- Floor of a small walking robot's body. 3,000 a year, indoor use.
- Datum: body centre, x forward, y left; z up from the plane on which the walls stand.
- Four walls, outer faces at x 35 and −36, y ±29.5. Their tabs, 10 × 1.2 and 1 deep, sit at x −20 and 15 on y ±28.1, and at y ±15 on x 33.6 and −34.6. Those at x 15 and y −15 may carry a 0.5 mm moulding vestige.
- The side walls must stay on when the rods are slack. Each has a ledge at x −2.5, 12 long, top at z 7.3, inner face at y ±26.3.
- Four 2.5 mm rods at x ±38, y ±25, with M2.5 nuts below that mustn't turn.
- A servo, ears underneath: case 39.5 × 20 centred on x 4.5, with a lead grommet 4.4 wide that stands 1 out of the middle of its front end; M3 screws at x −19.5 and 28.5, y ±5; stall 0.33 N m.
- A sounder above x −17, y 18.5 must be heard.
- Legs swing outside y ±32.4.

So many pockets and catches in one flat piece call for a moulding, and ABS is springy enough for snap hooks. The plate is 2 mm thick and reaches y ±30.5, clear of the legs.

The tab pockets are 1.1 mm deep with flared mouths. Four have a well 0.5 mm below the tab for the vestige, which leaves a 0.5 mm floor.

Two hooks, 1.3 mm thick, catch the ledges by 0.8 mm. Snapping in strains them by 1.5 × 1.3 × 0.8/7.5² = 2.8 %, briefly. Windows under the barbs let the mould form them without a slide, and let a screwdriver free them.

The servo's stall puts 0.33/0.048 = 7 N on each end pair of screws. Raised pads with hexagon pockets keep their nuts from turning. The rods' nuts press into pockets 1 mm deep and 0.08 mm tight. Five slots let the sound out.

CAD program (build123d, mm):

```python
"""Bottom plate. Here z = 0 is its underside; the walls stand on z = 2, which is the brief's z = 0."""

import math
from build123d import *

RIGHT, LEFT = -1, 1
SIDES = (RIGHT, LEFT)
SHUT_OFF = 4  # lean of the faces on which a mould's halves shut on each other
BASE = (Align.CENTER, Align.CENTER, Align.MIN)
HANG = (Align.CENTER, Align.CENTER, Align.MAX)
WALL = 2
FRONT_X, REAR_X, SIDE_Y = 35, -36, 29.5
PLATE_T, PLATE_X, PLATE_Y, NOSE_X, NOSE_Y = 2, 41.5, 30.5, 49.5, 14
PLATE_CORNER, PLATE_EDGE = 1.5, 0.7
TAB_L, TAB_T, TAB_H, TAB_PLAY, TAB_LEAD = 10, 1.2, 1, 0.1, 0.3  # tabs that locate the panels in the plates
SIDE_TABS, END_TABS = (-20, 15), (-15, 15)
SIDE_GATE, END_GATE = SIDE_TABS[1], END_TABS[0]  # the lower tab on which each wall is gated
GATE_WELL_L, GATE_ROOM = 5, 0.5  # a well in that tab's pocket takes the gate's vestige
HOOK_X, HOOK_W, HOOK_T, HOOK_H, HOOK_NOSE, HOOK_CATCH, HOOK_PLAY = -2.5, 8.8, 1.3, 7.5, 2.2, 0.8, 0.2
LEDGE = (12, 1.2, 1.2)
GRILLE_AT, GRILLE_SLOT, GRILLE_PITCH, GRILLE_COUNT = (-17, 18.5), (11, 2), 3.8, 5  # under the sounder
TIE_X = 38
TIE_Y = 25
TIE_HOLE = 2.7
TIE_NUT_AF = 5
TIE_NUT_SINK = 1
TIE_NUT_GRIP = 0.08
TIES = [(x, y) for x in (-TIE_X, TIE_X) for y in (-TIE_Y, TIE_Y)]
SERVO_OFFSET = 10
EAR_PITCH = (48, 10)
WINDOW, LEAD_NOTCH = (40, 20.5), (2.2, 5)  # standard servo cut-out, with a notch that passes the grommet and the lead
M3_HOLE = 3.2
M3_NUT_AF = 5.5
NUT_PAD = (8, 19.4, 2)
STRIDE_X = 14.5
EAR_HOLES = [(-SERVO_OFFSET + a * EAR_PITCH[0] / 2, b * EAR_PITCH[1] / 2) for a in (-1, 1) for b in (-1, 1)]


def plate_blank():
    with BuildPart() as plate:
        with BuildSketch() as outline:
            Polygon((-PLATE_X, -PLATE_Y), (PLATE_X, -PLATE_Y), (NOSE_X, -NOSE_Y), (NOSE_X, NOSE_Y), (PLATE_X, PLATE_Y), (-PLATE_X, PLATE_Y), align=None)
            fillet(outline.vertices(), PLATE_CORNER)
        extrude(amount=PLATE_T)
        fillet(plate.edges().filter_by(Plane.XY), PLATE_EDGE)
        with Locations(*TIES):
            Hole(TIE_HOLE / 2)
    return plate.part


def tab_places(side_tabs, end_tabs, z=0):
    inset = WALL - TAB_T / 2
    return [*[Location((x, s * (SIDE_Y - inset), z)) for x in side_tabs for s in SIDES],
            *[Location((x, y, z), (0, 0, 90)) for x in (REAR_X + inset, FRONT_X - inset) for y in end_tabs]]


def tab_pockets():
    """On z = 0, going up; their mouths are flared."""
    long, wide = TAB_L + 2 * TAB_PLAY, TAB_T + 2 * TAB_PLAY
    with BuildPart() as pockets:
        with Locations(*tab_places(SIDE_TABS, END_TABS)):
            Box(long, wide, TAB_H + TAB_PLAY, align=BASE)
            Wedge(long + 2 * TAB_LEAD, TAB_LEAD, wide + 2 * TAB_LEAD, TAB_LEAD, TAB_LEAD, long + TAB_LEAD, wide + TAB_LEAD,
                  rotation=(90, 0, 0), align=(Align.CENTER, Align.MIN, Align.CENTER))
    return pockets.part


def servo_cutout():
    with BuildSketch() as cutout:
        with Locations((-SERVO_OFFSET, 0)):
            Rectangle(*WINDOW)
        with Locations((WINDOW[0] / 2 - SERVO_OFFSET, 0)):
            RectangleRounded(2 * LEAD_NOTCH[0], LEAD_NOTCH[1], 1)
        with Locations(*EAR_HOLES):
            Circle(M3_HOLE / 2)
    return cutout.sketch


def nut_pads():
    """Pads whose hexagon pockets keep the servo's nuts from turning"""
    with BuildSketch() as pads:
        with Locations(*[(-SERVO_OFFSET + a * EAR_PITCH[0] / 2, 0) for a in (-1, 1)]):
            RectangleRounded(NUT_PAD[0], NUT_PAD[1], 2.5)
        with Locations(*EAR_HOLES):
            RegularPolygon(M3_NUT_AF / 2 + 0.1, 6, major_radius=False, rotation=30, mode=Mode.SUBTRACT)
        add(servo_cutout(), mode=Mode.SUBTRACT)
    return pads.sketch


HOOK_Y = SIDE_Y - WALL - LEDGE[1] - HOOK_PLAY  # the face of the arm, under its barb
HOOK_BARB, HOOK_TIP = PLATE_T + HOOK_H, HOOK_Y + HOOK_PLAY + HOOK_CATCH


def lean(height):
    return height * math.tan(math.radians(SHUT_OFF))


def hook_outline():
    """Seen from the side, the arm and the window under its barb narrow together"""
    with BuildSketch(Plane.XZ) as outline:
        Trapezoid(HOOK_W + 2 * lean(PLATE_T), HOOK_BARB + HOOK_NOSE, 90 - SHUT_OFF, align=(Align.CENTER, Align.MIN))
    return outline.sketch


def hook():
    """The left one. It keeps the plate on the side walls while the rods are slack"""
    with BuildPart() as arm:
        with BuildSketch(Plane.YZ):
            Polygon((HOOK_Y - 0.1 - HOOK_T, PLATE_T), (HOOK_Y - 0.1, PLATE_T), (HOOK_Y, HOOK_BARB), (HOOK_TIP, HOOK_BARB), (HOOK_TIP, HOOK_BARB + 0.4),
                    (HOOK_Y - 0.1, HOOK_BARB + HOOK_NOSE), (HOOK_Y + 0.1 - HOOK_T, HOOK_BARB + HOOK_NOSE), align=None)
        extrude(amount=HOOK_W, both=True)
        extrude(hook_outline(), amount=SIDE_Y, both=True, mode=Mode.INTERSECT)
    return arm.part


def hook_window():
    """The way under the barb, for the mould's steel and for a screwdriver that frees it"""
    with BuildPart() as window:
        with BuildSketch(Plane.YZ):
            Polygon((HOOK_Y - 0.1, 0), (HOOK_TIP + lean(HOOK_BARB), 0), (HOOK_TIP, HOOK_BARB), (HOOK_Y, HOOK_BARB), (HOOK_Y - 0.1, PLATE_T), align=None)
        extrude(amount=HOOK_W, both=True)
        extrude(hook_outline(), amount=SIDE_Y, both=True, mode=Mode.INTERSECT)
    return window.part


HOOKS = [Location((HOOK_X, 0, 0), (0, 0, turn)) for turn in (0, 180)]

with BuildPart() as plate:
    add(plate_blank())
    mirror(tab_pockets(), Plane.XY.offset(PLATE_T / 2), mode=Mode.SUBTRACT)
    with Locations(*tab_places([SIDE_GATE], [END_GATE], PLATE_T)):  # wells under the walls' gates
        Box(GATE_WELL_L, TAB_T + 2 * TAB_PLAY, TAB_H + GATE_ROOM, align=HANG, mode=Mode.SUBTRACT)
    extrude(Pos(STRIDE_X, 0, PLATE_T) * nut_pads(), amount=NUT_PAD[2], dir=(0, 0, 1))
    extrude(Pos(STRIDE_X, 0, 0) * servo_cutout(), amount=PLATE_T, dir=(0, 0, 1), mode=Mode.SUBTRACT)
    with BuildSketch():  # the tie rods' nuts can't turn in these
        with Locations(*TIES):
            RegularPolygon((TIE_NUT_AF - TIE_NUT_GRIP) / 2, 6, major_radius=False, rotation=30)
    extrude(amount=TIE_NUT_SINK, mode=Mode.SUBTRACT)
    with Locations(*HOOKS):
        add(hook_window(), mode=Mode.SUBTRACT)
        add(hook())
    with BuildSketch():
        with Locations(GRILLE_AT):
            with GridLocations(GRILLE_PITCH, 0, GRILLE_COUNT, 1):
                SlotOverall(*GRILLE_SLOT, rotation=90)
    extrude(amount=PLATE_T, mode=Mode.SUBTRACT)

result = plate.part
```
